Three small servo motors in each robot share this shaft, so 2,400 are needed a year; the strongest gives 1.44 N m at its peak, through a pulley of 11.46 mm pitch radius, and its belt is set to pull 95 N at 14 mm in front of the motor's mounting face, the datum. Behind the datum are ball bearings of 8 mm bore at 2 to 8 mm and 44 to 49 mm, with a bonded rotor of 10.54 mm bore between them at 13 to 39 mm, then a brake hub at 53.5 to 61 mm with a 7 mm D-bore, its flat 0.5 mm deep, and an encoder disc of 6 mm bore at 69 to 75 mm. The pulley has a 7 H7 bore with a 2 mm keyway, rests against the front bearing, and has a recess at its outer end whose floor, 14 mm in front of the datum, takes a 1 mm washer.

Bending by the belt governs. At the step from 8 to 7 mm, 2.5 mm behind the datum, it is 95 × 16.5 / 33.7 = 47 MPa from the set pull. At peak torque the belt's taut side alone pulls 1440 / 11.46 = 126 N, which makes it 126 × 16.5 / 33.7 = 62 MPa, and the torque adds 21 MPa of shear. C45 bears that without hardening. I turn the shaft, mill keyway and flat, and grind the journals.

The middle is 10.5 mm for the rotor and gives both bearings a shoulder. From there the shaft steps down both ways, to 7 mm at the pulley and to 7 and 6 mm at brake and encoder, so every part slides on from its own end. It is 90.5 mm long.

A key 10 mm long drives the pulley. An M3 thread in the end, 7.5 mm deep, takes the screw that clamps it. For the clamping to work, the shaft's tip stops 0.5 mm short of the washer and the front journal 0.5 mm short of the bearing's face, so the screw squeezes pulley and bearing ring together. A 0.5 mm flat drives the brake.

The model, in OpenSCAD:

```openscad
// Motor shaft 100 W. With a keyway and an end thread for the pulley, and a flat for the brake's hub.

$fn = 96;
eps = 0.01;

TIGHT = 0.008;  // drawn oversize of a ball bearing's journal; grind these of 8 mm to k5, +0.001 to +0.007
LEAD = 0.5;  // lead-in chamfer
PITCH = 0.5;  // M3
TAP_LEAD = 2;  // pitches of thread beyond a screw's tip

SHIELD_FLANGE = 3;
FRONT_LIP = 2;  // of the frame, before its bearing
DRAW = 0.5;  // the shaft's tip and journal end so far short, so that the screw clamps the pulley
KEY_START = 1;
COIL_GAP = 2;
FLAT = 0.5;  // depth of a driving flat
MOTOR_PLATE = 9;
ENCODER = [35, 12];  // diameter, length
ENCODER_SHAFT = 6;

// z = 0 is the mounting face, and the shaft points to +z.
key = [2, 10, 1.2];  // DIN 6885 A: width and height, length, depth in the shaft
screw = [3, 8];  // thread, length
washer = [3.2, 9, 1];  // bore, outside, thickness
rotor = [19, 10.5];  // outside, bore
stack = 32;  // stator length with its end turns
front_bearing = [8, 19, 6];  // 698
rear_bearing = [8, 16, 5];  // 688
brake_length = 16;
belt = [144, 6];  // length, width

recess = screw[0] + washer[2];
thread_depth = screw[1] - washer[2] - DRAW + TAP_LEAD * PITCH;
wall = front_bearing[2] + FRONT_LIP;
shield = rear_bearing[2] + SHIELD_FLANGE;
stator_end = -wall - COIL_GAP - stack;
shield_end = stator_end - COIL_GAP - shield;
journal = front_bearing[0];
shaft_end = journal - 1;
belt_room = belt[1] + 4;
lift = belt_room + MOTOR_PLATE;  // from the mounting face to the joint plate
pulley_end = lift - 1;
washer_z = pulley_end - recess;

seat = (journal + TIGHT) / 2;
end = shaft_end / 2 - 0.005;
body = rotor[1] / 2;
front = washer_z - DRAW;
neck = -FRONT_LIP - DRAW;
brake = shield_end - brake_length;
back = brake - ENCODER[1] + 3;
inner = shield_end + shield;

motor_shaft_section = [
    [0, front], [end, front, LEAD], [end, neck],
    [seat, neck, 0.3], [seat, -wall],
    [body, -wall, 0.3], [body, inner, 0.3],
    [seat, inner], [seat, shield_end + 1, 0.3],
    [end, shield_end + 1], [end, brake + 1],
    [ENCODER_SHAFT / 2, brake + 1], [ENCODER_SHAFT / 2, back, 0.3], [0, back]
];

function point(corner) = [corner[0], corner[1]];

function toward(a, b, distance) = a + distance * (b - a) / norm(b - a);

// Points (radius, z) of a turned outline; a corner's third number is its chamfer.
function chamfered(corners) =
    let (n = len(corners))
    [for (k = [0 : n - 1])
        let (c = corners[k], p = point(c))
        each len(c) == 3
            ? [for (other = [k + n - 1, k + 1]) toward(p, point(corners[other % n]), c[2])]
            : [p]];

function pilot_depth(depth) = depth + 3 * PITCH;

// A hole that goes down from z = 0.
module hole(diameter, depth) {
    translate([0, 0, -depth])
        cylinder(d = diameter, h = depth + eps);
}

// A tapped hole that goes down from z = 0.
module blind_thread(thread, depth) {
    hole(thread, depth);
    hole(thread - PITCH, pilot_depth(depth));
}

module shaft_flat(diameter, start, end) {
    translate([diameter / 2 - FLAT, -diameter / 2, start])
        cube([2, diameter, end - start]);
}

module key_outline() {
    hull()
        for (side = [-1, 1])
            translate([0, side * (key[1] - key[0]) / 2])
                circle(d = key[0]);
}

module keyway() {
    // The middle of its floor.
    translate([shaft_end / 2 - key[2], 0, KEY_START + key[1] / 2])
        rotate([90, 0, 90])
            linear_extrude(key[0])
                key_outline();
}

difference() {
    rotate_extrude()
        polygon(chamfered(motor_shaft_section));
    keyway();
    translate([0, 0, front])
        blind_thread(screw[0], thread_depth);
    shaft_flat(shaft_end, brake, shield_end);
}
```
